Each time a cleaning robot docks, a sprung pin presses on this contact and passes 3 A at 20 V. The contact lies in a flat recess 17.6 mm wide and 10.6 mm high in a curved plastic frame, 0.5 mm deep at its middle and 0.3 mm at its ends. At both ends of the recess a slot 1.6 mm wide and 10.6 mm high leads through the frame, the slots' centres 16 mm apart; from the recess's floor to the frame's back is 3.5 mm. A lead 1.4 mm thick is soldered on behind the frame. The face is exposed to damp air, dust and wiping. Two per robot make 400,000 a year.

The pin needs a flat face that stays bright, and the lead needs a tag behind the frame. One strip of 0.3 mm phosphor bronze does both. It is blanked, then bent into a channel with a face 17 × 10 mm and two legs.

The legs pass through the slots. They are 6 mm long over the face, so they stand about 2 mm out at the back, enough to solder to. At 10 × 0.3 mm a leg carries 3 A at 1 A/mm² and stays cool.

In the recess the face lies 0.2 mm below the frame's surface at its middle and flush with it at the ends, so nothing stands out to catch. The legs are loose in their slots, so glue on the recess's floor holds the contact in the frame. The bends have an inner radius of twice the thickness. Nickel, 5 µm thick, keeps the face from tarnishing and still takes solder. At 400,000 a year, a multi-slide tool that forms both bends pays.

The model, in OpenSCAD:

```openscad
// Charging contact. A channel: its face lies on z = 0 and its legs, the solder tags, rise from it.

$fn = 96;
eps = 0.01;

CONTACT_W = 17;
CONTACT_T = 0.3;
CONTACT_LEG = 6;
CONTACT_DEPTH = 10;

w = CONTACT_W / 2;
t = CONTACT_T;

// A rectangle from one level to another, its two lower corners rounded.
module trough(half_width, bottom, top, r) {
    hull() {
        for (side = [-1, 1])
            translate([side * (half_width - r), bottom + r])
                circle(r);
        translate([-half_width, bottom + r])
            square([2 * half_width, top - bottom - r]);
    }
}

rotate([90, 0, 0])
    linear_extrude(CONTACT_DEPTH, center = true)
        difference() {
            trough(w, 0, CONTACT_LEG, 3 * t);
            trough(w - t, t, CONTACT_LEG + eps, 2 * t);
        }
```
